Hollow motor shaft of a robot's wrist joint. Positions in mm from its front end:

- 0 to 7 and 62 to 69: ball bearings 20 x 32 x 7. The rear one locates the shaft; a spring loads both with 115 N.
- 7 to 14.5: wave generator of the gear, bore 19.98, shrunk on from the front.
- 33.5 to 37.5: lip seal for a 22 mm shaft.
- 43 to 57: magnet ring, bore 24.00, pressed on from the rear.
- 71.5 to 81: brake disc, bore 19.98.
- 81.5 to 88.7: encoder hub, bore 20.05, held by a set screw.
- Through the middle runs a cable tube, 14 mm outside, turning at another speed.
- Up to 3,030 rpm and 0.8 N·m. Grease in front of the seal, dry behind it.
- 72 a year.

Everything slides on from one end or the other, so the diameters rise toward the middle: 20.01 mm at both ends, 22 mm for the seal, 24.02 mm for the magnets. The steps double as stops. The wave generator meets the one at 14.5 mm, the rear bearing the one at 62 mm.

The 20.01 mm journals give the bearings 0.01 mm of interference and the shrunk parts 0.03 mm. The encoder hub still slides on, so its angle can be set.

The bore is 16.5 mm and leaves 1.25 mm of air round the cable tube. That makes the wall only 1.75 mm at the journals, but 0.8 N·m twists it to just 800 / 843 = 1 MPa.

All seats share one axis, so the shaft is turned, from C45 steel, which keeps thin press seats round and can be hardened where the seal runs. Small chamfers start each press fit.

CAD program (OpenSCAD, mm):

```openscad
// Small rotor shaft. Its axis is z, and its front end lies at z = -2: a position from the front end is z + 2.

$fn = 96;

seal = 4;
gear = [60, 43.2, 7.5];  // circular spline of the strain-wave unit: outside, pitch circle, width
ball = [20, 23.8, 32, 7];  // rotor bearings: bore, inner ring, outside, width
shaft = [16.5, 22, 24];  // bore, land of its seal, seat of the magnets
wall = 37.5;  // z where the motor room begins
room = [78, 60];  // rear room: diameter, z of its floor
posts = [68, 25];  // circle and length of the standoffs

PRESS = 0.02;
BEARING_PRESS = 0.01;
END_RIM = 3;
ENCODER_GAP = 1.3;

gear_z = seal + 1;
bearing_z = gear_z + gear[2];
shaft_z = gear_z - ball[3];
board_z = room[1] + END_RIM + posts[1];

// The outside: front bearing and wave generator, the seal's land, the magnets, then rear bearing, brake and encoder.
// The last two points close the section along the bore.
module rotor_shaft_section() {
    journal = (ball[0] + BEARING_PRESS) / 2;
    land = shaft[1] / 2;
    seat = (shaft[2] + PRESS) / 2;
    z0 = shaft_z;
    z1 = board_z - ENCODER_GAP;

    polygon([
        [journal - 0.3, z0],
        [journal, z0 + 0.6],
        [journal, bearing_z],
        [land - 0.5, bearing_z],
        [land, bearing_z + 1.5],
        [land, wall + 1],
        [seat - 0.3, wall + 1],
        [seat, wall + 1.6],
        [seat, room[1] - 1.6],
        [seat - 0.3, room[1] - 1],
        [land, room[1] - 1],
        [land, room[1]],
        [journal, room[1]],
        [journal, z1 - 0.6],
        [journal - 0.3, z1],
        [shaft[0] / 2, z1],
        [shaft[0] / 2, z0]
    ]);
}

rotate_extrude()
    rotor_shaft_section();
```
